At the end away from the motor, a linear axis needs one block to steady its screw and stop its carriage. In mm, x from the outer face of a 9 mm end plate, z up from the body's underside.
- Base seat z 14, between walls at y ±54.5: M6 threads at (29.5, ±46.5), 5 mm pins, 5 high, at (15, ±46.5). Rails start at x 37.
- End plate at x 9: M5 at y ±22, z 40; 5 mm pins at y ±32, z 30.
- Bearing 26 × 8, at x 18–26, z 40, free to slide lengthwise.
- Two buffers 18 × 15 with M6 × 10 studs, seated at x 27, y ±31.5, z 51. Together they take 9.5 kN.
- At x 36 the carriage must meet metal; its end face spans z 60–68 within y ±33, and beyond y ±22.5 it reaches down to z 42, where it strikes the buffers.
- Cover on z 71, 60.8 between its ribs: M5 at x 18, y ±13.
- M4 screws with 7 mm heads pass lengthwise at y ±18.2, z 29.5 and 50.5.

The blow on the buffers sets the layout. It acts 37 mm above the seat and tips the block about its outer edge at x 9. With the screws at x 29.5 the lever is 20.5 mm, so each M6 sees 9.5 × 37 / 20.5 / 2 = 8.6 kN. Nearer the outer edge they would see more.

The buffers stand in a channel 9 mm deep. Above it a brow, 60 mm wide from z 64 to 71, comes forward to x 36 and is the hard stop; below it the foot runs out just as far.

The bearing's bore is 26.02 mm and plain from end to end, so the outer ring can slide. Four 8 mm holes round it let the M4 screws and their driver through.

One foot pin has a round hole and the other a slot along y, so their spacing need not be exact. Such a shape suits milling from 6061-T6 plate; outline and bore are cut in one set-up, which fixes the centre height. That cutter leaves a radius in the outline's inner corners, and more than 1 mm of it beside the cheeks would lie under the M6 heads, so the foot's top is then finished square from each side.

The model, in CadQuery:

```python
"""Far block. The buffers stand in a channel between the foot and the brow, which is the hard stop."""

import math
import cadquery as cq

STROKE = 50
OVERRUN = 3  # from each end of the stroke to its buffers
TRAVEL = STROKE / 2 + OVERRUN
MID_X = 140  # carriage centre at mid stroke
AXIS_Z = 40  # screw and motor
PITCH = {3: 0.5, 4: 0.7, 5: 0.8, 6: 1, 12: 1, 16: 1.5}
CLEAR = {3: 3.4, 4: 4.5, 5: 5.5, 6: 6.6}
MOUTH = 0.3  # lead-in of tapped and reamed holes
LEAD_IN = 0.5  # lead-in of bores and spigots
POINT = 140  # drill point
REAM_STOCK = 0.2
DOWEL_D, DOWEL_L, DOWEL_SLIP, DOWEL_PRESS = 5, 12, 0.02, 0.02  # m6 pins, tight in one piece and free in the other
DOWEL_HOLE = DOWEL_D - DOWEL_PRESS
DOWEL_SLOT_L, DOWEL_SLOT_W = 7, DOWEL_D + 0.03  # a hole or a spigot locates each piece, and a pin in a slot only clocks it
END_T = 9
BASE_X0 = END_T
TOP_Z = 76
SEAT_Z = 14  # rails and both bearing blocks stand on this plane
END_SCREW_DEEP = 10
CROWN_T = 5
COVER_SCREW_XS, COVER_SCREW_Y, COVER_SCREW_DEEP = (18, 256), 13, 9
CARRIAGE_L = 140
NUT_PCD = 42
NUT_HOLES = [(NUT_PCD / 2 * math.cos(math.radians(a)), NUT_PCD / 2 * math.sin(math.radians(a))) for a in (30, 150, 210, 330)]
BUFFER_H = 15
BUFFER_STUD_D = 6
BUFFER_Y, BUFFER_Z, BUFFER_TAP_DEEP = 31.5, 51, 11.5
FAR_SQUEEZE = 6
BUFFER_X0 = MID_X - CARRIAGE_L / 2 - TRAVEL
FAR_SEAT_X = BUFFER_X0 - BUFFER_H
FAR_X = BUFFER_X0 - FAR_SQUEEZE
PILLAR_W, PILLAR_Z = 60, TOP_Z - CROWN_T
CHEEK_W = 82
CHEEK_Z = 64
FAR_FOOT_W = 106
FOOT_T = 10
FOOT_Z = SEAT_Z + FOOT_T
FAR_SCREW_X, FAR_DOWEL_X, FAR_FOOT_Y = 29.5, 15, 46.5  # the screws stand on the side that a blow on the buffers lifts
FOOT_SCREWS = [(FAR_SCREW_X, j * FAR_FOOT_Y) for j in (-1, 1)]
FOOT_DOWELS = [(FAR_DOWEL_X, j * FAR_FOOT_Y) for j in (-1, 1)]
DRIVER_HOLE = 8  # through the far block, in line with each screw of the ball nut
FAR_BEARING = (10, 26, 8)  # 6000
FAR_BORE_PLAY = 0.02
END_BLOCK_SCREWS = [(y, AXIS_Z) for y in (-22, 22)]
END_DOWELS = [(y, 30) for y in (-32, 32)]
TO_PLUS_X = (0, 90, 0)
TO_MINUS_X = (0, -90, 0)
DOWN = (180, 0, 0)


def turned(*outline):
    """A solid of revolution about z, from its (radius, z) outline."""
    return cq.Workplane("XZ").polyline(outline).close().revolve(360, (0, 0, 0), (0, 1, 0))


def both_sides(half):
    """A whole outline from its half at +y."""
    return [*half, *[(-y, z) for y, z in reversed(half)]]


def point_length(d):
    return d / 2 / math.tan(math.radians(POINT / 2))


def core_depth(d, depth):
    """How deep a blind thread is drilled, without the drill's point."""
    return depth + 2 * PITCH[d]


def blind_hole(d, depth, core, drilled):
    return turned((0, 0), (d / 2 + MOUTH, 0), (d / 2, -MOUTH), (d / 2, -depth), (core / 2, -depth), (core / 2, -drilled), (0, -drilled - point_length(core)))


def tapped_hole(d, depth):
    return blind_hole(d, depth, d - PITCH[d], core_depth(d, depth))


def reamed_hole(d, depth):
    return blind_hole(d, depth, round(d - REAM_STOCK, 1), depth + 1)


def through_hole(d, depth, mouth=MOUTH):
    return turned((0, 0), (d / 2 + mouth, 0), (d / 2, -mouth), (d / 2, -depth), (0, -depth))


def dowel_slot(depth):
    """Along y, with a lead-in."""
    return (
        cq.Workplane("XY", origin=(0, 0, -depth))
        .slot2D(DOWEL_SLOT_L, DOWEL_SLOT_W, 90)
        .extrude(depth - MOUTH)
        .faces(">Z")
        .workplane()
        .slot2D(DOWEL_SLOT_L, DOWEL_SLOT_W, 90)
        .extrude(MOUTH, taper=-45)
    )


def on_top(z, points, way=(0, 0, 0)):
    return [cq.Location((x, y, z), way) for x, y in points]


def on_end(x, points, way=TO_PLUS_X):
    return [cq.Location((x, y, z), way) for y, z in points]


def pair(y, z):
    return [(-y, z), (y, z)]


def holes(hole, places):
    """The same hole at each place."""
    return cq.Workplane("XY").pushPoints(places).eachpoint(lambda place: hole.val().moved(place))


def block_outline(foot_w):
    """Section of a bearing block: foot, cheeks, and the pillar under the cover."""
    return both_sides([(foot_w / 2, SEAT_Z), (foot_w / 2, FOOT_Z), (CHEEK_W / 2, FOOT_Z), (CHEEK_W / 2, CHEEK_Z), (PILLAR_W / 2, CHEEK_Z), (PILLAR_W / 2, PILLAR_Z)])


wall = FAR_SEAT_X - BASE_X0
channel = cq.Workplane("XY", origin=(FAR_SEAT_X, 0, FOOT_Z)).box(FAR_X - FAR_SEAT_X, CHEEK_W, CHEEK_Z - FOOT_Z, centered=(False, True, False))

block = (
    cq.Workplane("YZ", origin=(BASE_X0, 0, 0))
    .polyline(block_outline(FAR_FOOT_W))
    .close()
    .extrude(FAR_X - BASE_X0)
    .cut(channel)
    # the outer ring floats in this bore
    .cut(holes(through_hole(FAR_BEARING[1] + FAR_BORE_PLAY, wall, LEAD_IN), on_end(FAR_SEAT_X, [(0, AXIS_Z)])))
    .cut(holes(tapped_hole(BUFFER_STUD_D, BUFFER_TAP_DEEP), on_end(FAR_SEAT_X, pair(BUFFER_Y, BUFFER_Z))))
    .cut(holes(through_hole(DRIVER_HOLE, wall, LEAD_IN), on_end(BASE_X0, [(y, AXIS_Z + z) for y, z in NUT_HOLES], TO_MINUS_X)))
    .cut(holes(tapped_hole(5, END_SCREW_DEEP), on_end(BASE_X0, END_BLOCK_SCREWS, TO_MINUS_X)))
    .cut(holes(reamed_hole(DOWEL_HOLE, DOWEL_L / 2), on_end(BASE_X0, END_DOWELS, TO_MINUS_X)))
    .cut(holes(through_hole(CLEAR[6], FOOT_T), on_top(SEAT_Z, FOOT_SCREWS, DOWN)))
    .cut(holes(dowel_slot(FOOT_T), on_top(SEAT_Z, [FOOT_DOWELS[0]], DOWN)))
    .cut(holes(through_hole(DOWEL_D + DOWEL_SLIP, FOOT_T), on_top(SEAT_Z, [FOOT_DOWELS[1]], DOWN)))
    .cut(holes(tapped_hole(5, COVER_SCREW_DEEP), on_top(PILLAR_Z, [(COVER_SCREW_XS[0], y) for y in (-COVER_SCREW_Y, COVER_SCREW_Y)])))
)

result = block
```
